Needed: the support that holds a robot's neck drive above its shoulder beam, 60 a year. Datum: the beam's top, on the robot's upright axis; x across, y fore and aft.

- Beam: M4 threads at (±34, ±69).
- The neck's bearing housing has a 40 mm pilot and a flange that rests on this part at height 102, with M4 screws at (±18, ±18).
- The drive hangs below on a 50 mm square plate. Its motor reaches 36 mm to the front and ends 11 mm above the beam. The motor's cable plugs in from the front at height 29.
- The two shoulder motors reach in under this part from the sides, to x = ±28. Each is 43 mm wide about y = 0 and stands between heights 4 and 82.
- A trim collar is screwed on at (±42, 0), height 102, with M4.
- Cables enter the neck shaft from behind at height 74. A set screw at height 60.5 needs a key from behind.
- A push on the head: 60 N, any way, 190 mm above the housing's seat.

The motor must hang free below the seat, so the part becomes a hat: a top, two legs and two feet, bent from one 4 mm aluminium sheet. Four bends replace a welded or screwed frame.

The legs stand at front and back, since the shoulder motors fill the sides. They are 100 mm apart inside, which leaves 14 mm in front of the motor. The part is 100 mm wide, enough for the collar's screws at x = ±42.

The weakest place is the top, across the 40.3 mm hole and the collar's two. The push brings 60 x 190 = 11.4 N m, half to each side: 5,700 / (51.7 x 4² / 6) = 41 MPa, well within 5052-H32.

Each leg has a 56 x 60 mm window between heights 22 and 82. The motor's cable passes through the front one, the neck's cables and the set screw's key through the rear one. Strips 22 mm wide remain on both sides of it. The collar's holes are tapped M4 straight into the sheet.

CAD program (OpenSCAD, mm):

```openscad
// Neck bridge, where it sits in the robot: z counts from the floor, and the beam's top, the brief's datum, is at z = 1188.

$fn = 96;
eps = 0.01;

BOTH = [1, -1];  // the robot faces -y; its left arm is at +x

SHOULDER_Z = 1250;
CLEAR_4 = 4.5;  // clearance hole
BEAM_Z = 1184;
BEAM_T = 4;
BEAM_HALF = 78;
BRIDGE_Z = 1290;
BRIDGE_X = 50;
BRIDGE_Y = 50;
BRIDGE_SCREWS = [34, 69];
COLLAR_SCREW_X = 42;
HOUSING_D = 40;
HOUSING_SCREWS = [18, 18];

t = BEAM_T;
foot = BEAM_Z + 1.5 * t;
leg = BRIDGE_Y + t / 2;
top = BRIDGE_Z - t / 2;
bend = 1.5 * t;  // radius of the middle line

function reversed(points) = [for (i = [len(points) - 1 : -1 : 0]) points[i]];

function arc(centre, r, from, to) =
    let (steps = $fn / 4)
    [for (i = [0 : steps]) let (a = from + (to - from) * i / steps) centre + r * [cos(a), sin(a)]];

// One face of the strip, from the right foot to the left: side 1 is the upper face, -1 the lower.
function face_line(side) =
    let (half = concat(
        [[BEAM_HALF, foot + side * t / 2]],
        arc([leg + bend, foot + bend], bend - side * t / 2, 270, 180),
        arc([leg - bend, top - bend], bend + side * t / 2, 0, 90)
    ))
    concat(half, [for (p = reversed(half)) [-p[0], p[1]]]);

// The four corners of a hole pattern, a and b from its centre.
module grid(size) {
    for (i = BOTH, j = BOTH)
        translate([i * size[0], j * size[1], 0]) children();
}

// A hole up through a sheet that lies on z = 0.
module drill(d) {
    translate([0, 0, -eps]) cylinder(d = d, h = t + 2 * eps);
}

// The section of a strip t thick with square bends; the inside radius is t.
module folded() {
    polygon(concat(face_line(1), reversed(face_line(-1))));
}

module rounded_rectangle(size, corner) {
    offset(r = corner)
        square([size[0] - 2 * corner, size[1] - 2 * corner], center = true);
}

module drive_holes() {
    drill(HOUSING_D + 0.3);
    grid(HOUSING_SCREWS) drill(CLEAR_4);
}

module neck_bridge() {
    difference() {
        rotate([90, 0, 90])
            linear_extrude(height = 2 * BRIDGE_X, center = true) folded();
        translate([0, 0, BRIDGE_Z - t]) {
            drive_holes();
            for (s = BOTH)
                translate([s * COLLAR_SCREW_X, 0, 0]) drill(4);
        }
        translate([0, 0, BEAM_Z + t])
            grid(BRIDGE_SCREWS) drill(CLEAR_4);
        // for the cables and a key
        translate([0, 0, SHOULDER_Z - 10])
            rotate([90, 0, 0])
                linear_extrude(height = 2 * BEAM_HALF, center = true)
                    rounded_rectangle([56, 60], 10);
    }
}

neck_bridge();
```
